- A shoe presses it at a robot's tail to work the alarm. x runs to the tail, y to the left from the middle, z up from the floor.
- Hangs on a 6 mm pin along y at x 318, z 298, between bracket faces at y 6.6 and 75.4. Swing: 5°.
- Released, it rests on a wall's top at z 296, x 280 to 290. Pressed, it meets a block at y 37 to 49, z 239 to 251, face at x 315.6.
- A coil spring, bore 8.7 mm, pushes at y 24, z 258: 28 N at x 320, 44 N pressed.
- A magnet, 6 x 3 mm, faces a sensor that ends at x 314, y 60, z 262; 6 mm gap when released.
- An 8 mm lamp at y 60, z 247 lights a strip 8 mm high, y 6 to 112.
- The body skin above ends at z 280. A second button fills the right half.
- Shoe knocks of 100 N down to z 185.
- Outdoors; 40 a year.

Everything a shoe meets lies below the pin, so a level push at any height turns the button the same way. At the nose, 36 mm down, the spring asks for 28·40/36 = 31 N, rising to 49; at the toe, 113 mm down, a third of that.

Outside it is a sloping shell with three raised ribs, about 4.5 mm thick on its face and 3 mm at its sides. Behind it a 5 mm web with 4 mm side ribs runs up to a 14 mm hub. The web carries spring boss and magnet seat, and its foot meets the block after 5°. A 7 mm tongue reaches forward over the wall and sets the rest position. One piece thus holds hinge, both stops and the sensor's magnet.

That shape suits printing: PETG, solid, lying on its side, so the layers run along lever and tongue and bending doesn't peel them apart. The hinge is drilled from both ends to 6.3 mm. A groove takes the lit strip, and a barrel behind it the lamp.

The part in FreeCAD (millimetres):

```python
"""Left foot button. Here y points to the robot's right, so the part lies at negative y; x and z are as in the brief."""

import FreeCAD as App
import Part
from FreeCAD import Vector
from math import cos, tan

WALL = 3
PAN_Z = 163
BROW_Z = 496
ROOF_Z = 605
TAIL_CROWN = 520
TAIL_BELT_Z = 386
SURROUND = [(280, 354, 163, 30), (TAIL_BELT_Z, 414, 179, 30), (BROW_Z, 414, 179, 30), (ROOF_Z - 1, 227, 140, 15)]
BUTTON_NOSE, BUTTON_TOE = (370, 259), (322, 185)
BUTTON_PROFILE = [(328, 278), (352, 278), (BUTTON_NOSE[0], 264), BUTTON_NOSE, BUTTON_TOE, (311, 185), (311, 218), (328, 240)]
BUTTON_HOLLOW = [(300, 274), (350, 274), (366, 261), (319, 189), (300, 189)]
BUTTON_REAR_VIEW = [(0.8, 180), (88, 180), (118, 246), (124, 258), (124, 280), (0.8, 280)]
BUTTON_PLAN = [(260, -10), (395, -10), (353, 125, 20), (260, 125)]
BUTTON_STRIP_Z, BUTTON_BAR, BUTTON_BAR_Y = 247, (8, 4), 6  # height and stand-out of the lit strip and the ribs, and their gap to the middle
BUTTON_BARS = [(BUTTON_STRIP_Z - 18.5 * k, 112 - 9 * k) for k in range(4)]  # middle and outer end of the strip, and of three ribs under it
HINGE_X = 318
HINGE_Z = 298
HINGE_BORE = 6.3
HINGE_HUB = 14
BUTTON_WEB_Y, BUTTON_WEB_X, BUTTON_WEB_Z, BUTTON_RIB = (7, 75), (320, 325), 247, 4
BUTTON_TONGUE_X = 284
BUTTON_TONGUE_Z = (296, 303)
BUTTON_SPRING_AT = (24, 258)
BUTTON_SENSOR_AT = (60, 262)
BARREL_SEAT = 8.1  # for the lamp, 8 across

XZ = App.Rotation(Vector(1, 0, 0), 90)
YZ = App.Rotation(Vector(1, 1, 1), 120)


def rounded(corners, inset=0, on=App.Placement()):
    """A face through corners (u, v) or (u, v, radius), moved inward by inset.

    Corners with an inset run counterclockwise; only outer corners take a radius."""
    spots = [Vector(c[0], c[1], 0) for c in corners]
    turns = []
    for k, corner in enumerate(corners):
        a = (spots[k] - spots[k - 1]).normalize()
        b = (spots[(k + 1) % len(spots)] - spots[k]).normalize()
        tip = spots[k] + Vector(-a.y - b.y, a.x + b.x, 0) * (inset / (1 + a.dot(b)))
        half = a.getAngle(b) / 2
        leg = (corner[2] - inset) * tan(half) if len(corner) > 2 else 0
        turns.append((tip - a * leg, tip, tip + b * leg, half, leg))
    edges = []
    for (start, tip, end, half, leg), after in zip(turns, turns[1:] + turns[:1]):
        if leg > 0:
            chord = (start + end) * 0.5
            middle = chord + (tip - chord) * (cos(half) / (1 + cos(half)))
            edges.append(Part.Arc(start, middle, end).toShape())
        edges.append(Part.makeLine(end, after[0]))
    face = Part.Face(Part.Wire(edges))
    face.Placement = on
    return face


def section(corners, y=0):
    """Side view (x, z) at y."""
    return rounded(corners, on=App.Placement(Vector(0, y, 0), XZ))


def rod(d, start, way, length):
    return Part.makeCylinder(d / 2, length, Vector(*start), Vector(*way))


def round_the_tail(corners):
    """A side view (x, z) at the middle, swept across the tail's crown."""
    centre, up = Vector(SURROUND[1][1] - TAIL_CROWN, 0, 0), Vector(0, 0, 1)
    return section(corners).rotated(centre, up, -2).revolve(centre, up, 24)


def button_bar(z, end, grow=0):
    """A round-ended, bevelled bar that stands out of the button's sloping face."""
    (x0, z0), (x1, z1), (height, proud), sunk = BUTTON_TOE, BUTTON_NOSE, BUTTON_BAR, 1.5 + grow
    low, high = z - height / 2 - grow, z + height / 2 + grow
    profile = [(-sunk, low + 0.8), (-0.3, low), (proud - 1.8, low), (proud, low + 1.5), (proud, high - 3), (proud - 1.6, high - 1.4), (-0.5, high), (-sunk, high)]
    band = round_the_tail([(x0 + (level - z0) * (x1 - x0) / (z1 - z0) + out, level) for out, level in profile])
    ends = [(y, level, height / 2) for y, level in ((BUTTON_BAR_Y - grow, low - 0.2), (end + grow, low - 0.2), (end + grow, high + 0.2), (BUTTON_BAR_Y - grow, high + 0.2))]
    return band.common(rounded(ends, on=App.Placement(Vector(280, 0, 0), YZ)).extrude(Vector(110, 0, 0)))


def button_body(profile, wall=0):
    rear_view = rounded(BUTTON_REAR_VIEW, wall, App.Placement(Vector(270, 0, 0), YZ)).extrude(Vector(110, 0, 0))
    plan = rounded(BUTTON_PLAN, wall, App.Placement(Vector(0, 0, PAN_Z), App.Rotation())).extrude(Vector(0, 0, 130))
    return round_the_tail(profile).common(rear_view).common(plan)


BUTTON_LAMP = (351, 60, BUTTON_STRIP_Z)

(y0, y1), (front, back), (under, over), top = BUTTON_WEB_Y, BUTTON_WEB_X, BUTTON_TONGUE_Z, BUTTON_PROFILE[0][1]
lever = [(BUTTON_TONGUE_X, under), (HINGE_X - 6, under), (front, top + 8), (front, BUTTON_WEB_Z), (back, BUTTON_WEB_Z), (back, top - 4), (back + 12, top - 4), (back + 12, top), (back, HINGE_Z),
         (HINGE_X, over), (BUTTON_TONGUE_X, over)]
rib = [(back - 1, BUTTON_WEB_Z), (back + 5, BUTTON_WEB_Z), (360, 259), (360, 263), (345, top - 2), (back - 1, top - 2)]

button = button_body(BUTTON_PROFILE).multiFuse([button_bar(*bar) for bar in BUTTON_BARS[1:]]).removeSplitter()
# the hollow leaves a boss for the lamp
lamp_boss = rod(14, (BUTTON_LAMP[0] - 6, *BUTTON_LAMP[1:]), (1, 0, 0), 20)
button = button.cut(button_body(BUTTON_HOLLOW, WALL).cut(lamp_boss))

# lever with its tongue, ribs and hub
pieces = [section(lever, y0).extrude(Vector(0, y1 - y0, 0))]
for y in (y0, y1 - BUTTON_RIB):
    pieces.append(section(rib, y).extrude(Vector(0, BUTTON_RIB, 0)))
pieces.append(rod(HINGE_HUB, (HINGE_X, y1, HINGE_Z), (0, -1, 0), y1 - y0))
pieces.append(rod(8, (front, *BUTTON_SPRING_AT), (-1, 0, 0), 5))
for piece in pieces:
    button = button.fuse(piece).removeSplitter()

button = button.cut(rod(HINGE_BORE, (HINGE_X, 0, HINGE_Z), (0, 1, 0), 100))
button = button.cut(rod(6.1, (front, *BUTTON_SENSOR_AT), (1, 0, 0), 3))
button = button.cut(button_bar(*BUTTON_BARS[0], 0.2))
button = button.cut(rod(BARREL_SEAT, (BUTTON_LAMP[0] - 8, *BUTTON_LAMP[1:]), (1, 0, 0), 22))

result = button.removeSplitter().mirror(Vector(0, 0, 0), Vector(0, 1, 0))
Part.show(result)
```
